Needed: 2,000 impellers a year for the left-hand water-jet pumps of a rescue buoy. Each moves 12 l/s of sea water at 9,100 rpm and may take 0.94 N m. Seen from behind it turns anticlockwise to drive ahead. Distances run aft from the shaft's shoulder.
- Shaft: 7.98 mm seat to 22.5, then M8 thread to 37 for a lock nut 9.2 mm high.
- Drive: cross pin 2.5 x 14 mm, centred at 3.5.
- The opposite hand's pin is 3 x 12 mm; this impeller must not seat on it.
- Housing bore: 56.4 mm at 7, narrowing evenly to 56.2 at 20.
- Fixed hub behind: 17 mm across, from 39.
- Sand and weed pass through now and then.

Start with the water. Between a 17 mm hub and the bore there are about 2,260 mm², so 12 l/s arrives at 5.3 m/s. At 152 revolutions a second that is 35 mm a turn, which sets the pitch at the leading edge. It rises to 47 mm at the trailing edge, where the blade does its work.

There are three left-handed blades, each covering 102 degrees. Seen along the shaft they don't overlap, so a plain two-part tool can mould them in glass-filled nylon without slides. The parting climbs each blade's middle and slopes down to the next.

Tips follow the housing's slight taper with a 0.4 mm gap. Measured along the shaft, blades are up to 4 mm thick at the root and about half that at the tip. Sharp corners at the hub would raise the bending stress there two- to threefold, and there glass-filled nylon would crack first. So each blade's root is rounded to about 1 mm, above and below. Only the blades' blunt ends stay square to the hub, since the tool parts there.

The hub is 26 mm long, which leaves 11 mm of thread for the nut. Its bore is reamed to 8 mm after moulding. A slot 2.7 x 14.4 mm, open at the shoulder end, takes the drive pin; a 3 mm pin can't enter.

The model, in FreeCAD:

```python
"""Left impeller. The shaft lies along z: its shoulder is at z = 102, and aft is toward lower z."""

import math
import FreeCAD as App
import Part
from FreeCAD import Vector

FINE_DRAFT = 0.6
MOULD_PLAY = 0.2
BORE = 56
THROAT_Z = 74  # here the housing's bore is BORE across
HUB = 17
IMPELLER_FROM, IMPELLER_TO, TIP_GAP, BLADES = 76, 102, 0.4, 3
BLADE = [(0, 83, 1.5, 0.9), (17, 85.2, 2.9, 1.5), (34, 87.3, 3.8, 1.8), (51, 89.3, 4.0, 1.9), (68, 91.15, 3.6, 1.8), (85, 92.85, 2.7, 1.4), (102, 94.5, 1.3, 0.8)]
PARTING_LAND = 4  # degrees of level parting beyond each edge of a blade
ROOT = (1, 1.3)  # reach of a blade's round root, outward and along the shaft: a radius of about 1 square to the slanting blade
ROOT_SUNK = 0.1  # the root's curve ends so far inside the hub, so that the two cross cleanly
LEFT_PIN, PIN_Z = (2.5, 14), 98.5  # diameter and length
SHAFT_SEAT = 8
ORIGIN, SHAFT = Vector(0, 0, 0), Vector(0, 0, 1)


def slope(degrees):
    return math.tan(math.radians(degrees))


def half_section(*points):
    """A closed outline of (radius, z), to revolve about z."""
    return Part.Face(Part.makePolygon([Vector(r, 0, z) for r, z in points + points[:1]]))


def bore_at(z):
    """Radius of the housing's bore round the impeller, which opens forward by its draft."""
    return BORE / 2 + (z - THROAT_Z) * slope(FINE_DRAFT)


def blade_plane(angle, *points):
    """Through the shaft at this angle: x outward, y along the shaft."""
    a = math.radians(angle)
    return [Vector(x * math.cos(a), x * math.sin(a), y) for x, y in points]


def round_shaft(shape):
    """One copy of the shape for each blade."""
    return [shape.rotated(ORIGIN, SHAFT, i * 360 / BLADES) for i in range(BLADES)]


def under_blades():
    """The room that the mould's core fills: up to each blade's middle, and down a slope from its leading edge to the next one's trailing edge."""
    root, tip, low = HUB / 2 - 1, BORE / 2 + 5, IMPELLER_FROM - 2
    climb = [section[:2] for section in BLADE]
    (lead, high), trail, foot = climb[-1], 360 / BLADES, climb[0][1]
    fall = [(lead, high), (lead + PARTING_LAND, high), (trail - PARTING_LAND, foot), (trail, foot)]
    lofts = []
    for stations in (climb, fall):
        wires = [Part.makePolygon(blade_plane(angle, (root, low), (tip, low), (tip, z), (root, z), (root, low))) for angle, z in stations]
        lofts.append(Part.makeLoft(wires, True, stations is fall, False, 8))
    ramp = lofts[0].fuse(lofts[1]).removeSplitter()
    return round_shaft(ramp)


def make_right_impeller(pin):
    """Three right-handed blades of rising pitch; the hub's slot takes the drive pin. The hub's draft turns round under each blade."""
    root, tip, lean = HUB / 2 - 1.5, BORE / 2 + 1, (IMPELLER_TO - IMPELLER_FROM) * slope(FINE_DRAFT)
    sections = []
    for angle, z, thick, thin in BLADE:
        rise, roots, curves = (z - IMPELLER_FROM) * slope(FINE_DRAFT), [], []
        for side, hub in ((-1, HUB / 2 - 2 * lean + rise - ROOT_SUNK), (1, HUB / 2 - rise - ROOT_SUNK)):  # below and above the blade
            out, fall = hub + ROOT[0], side * (thin - thick) / 2 / (tip - root)
            face = z + side * thick / 2 + (out - root) * fall
            foot = face + side * ROOT[1]
            curve = Part.BezierCurve()
            curve.setPoles(blade_plane(angle, (hub, foot), (hub, foot - 0.55 * side * ROOT[1]), (out - 0.55 * ROOT[0], face - 0.55 * ROOT[0] * fall), (out, face)))
            curves.append(curve.toShape())
            roots.append(((hub, foot), (out, face)))
        (low_foot, low_face), (high_foot, high_face) = roots
        outer = Part.makePolygon(blade_plane(angle, low_face, (tip, z - thin / 2), (tip, z + thin / 2), high_face))
        inner = Part.makePolygon(blade_plane(angle, high_foot, (root, high_foot[1]), (root, low_foot[1]), low_foot))
        sections.append(Part.Wire([curves[0]] + outer.Edges + [curves[1]] + inner.Edges))
    blade = Part.makeLoft(sections, True, False, False, 8)
    sweep = half_section((0, IMPELLER_FROM), (bore_at(IMPELLER_FROM) - TIP_GAP, IMPELLER_FROM), (bore_at(IMPELLER_TO) - TIP_GAP, IMPELLER_TO), (0, IMPELLER_TO))
    blade = blade.common(sweep.revolve(ORIGIN, SHAFT, 360))

    hub = half_section((0, IMPELLER_FROM), (HUB / 2, IMPELLER_FROM), (HUB / 2 - lean, IMPELLER_TO - 1), (HUB / 2 - 1, IMPELLER_TO), (0, IMPELLER_TO))
    impeller = hub.revolve(ORIGIN, SHAFT, 360)
    for ramp in under_blades():
        impeller = impeller.cut(ramp)
    core = half_section((0, IMPELLER_FROM), (HUB / 2 - 2 * lean, IMPELLER_FROM), (HUB / 2 - lean - 0.05, IMPELLER_TO - 3), (0, IMPELLER_TO - 3))
    impeller = impeller.fuse(core.revolve(ORIGIN, SHAFT, 360)).removeSplitter()
    impeller = impeller.multiFuse(round_shaft(blade)).removeSplitter()
    impeller = impeller.cut(Part.makeCylinder(SHAFT_SEAT / 2, IMPELLER_TO - IMPELLER_FROM, Vector(0, 0, IMPELLER_FROM)))

    floor, outlines = PIN_Z - pin[0] / 2, []
    for z in (floor, IMPELLER_TO):
        draft = (z - floor) * slope(FINE_DRAFT)
        x, y = pin[0] / 2 + MOULD_PLAY / 2 + draft, pin[1] / 2 + MOULD_PLAY + draft
        outlines.append(Part.makePolygon([Vector(-x, -y, z), Vector(x, -y, z), Vector(x, y, z), Vector(-x, y, z), Vector(-x, -y, z)]))
    return impeller.cut(Part.makeLoft(outlines, True, True)).removeSplitter()


right = make_right_impeller(LEFT_PIN)
result = right.mirror(ORIGIN, Vector(1, 0, 0))
Part.show(result)
```
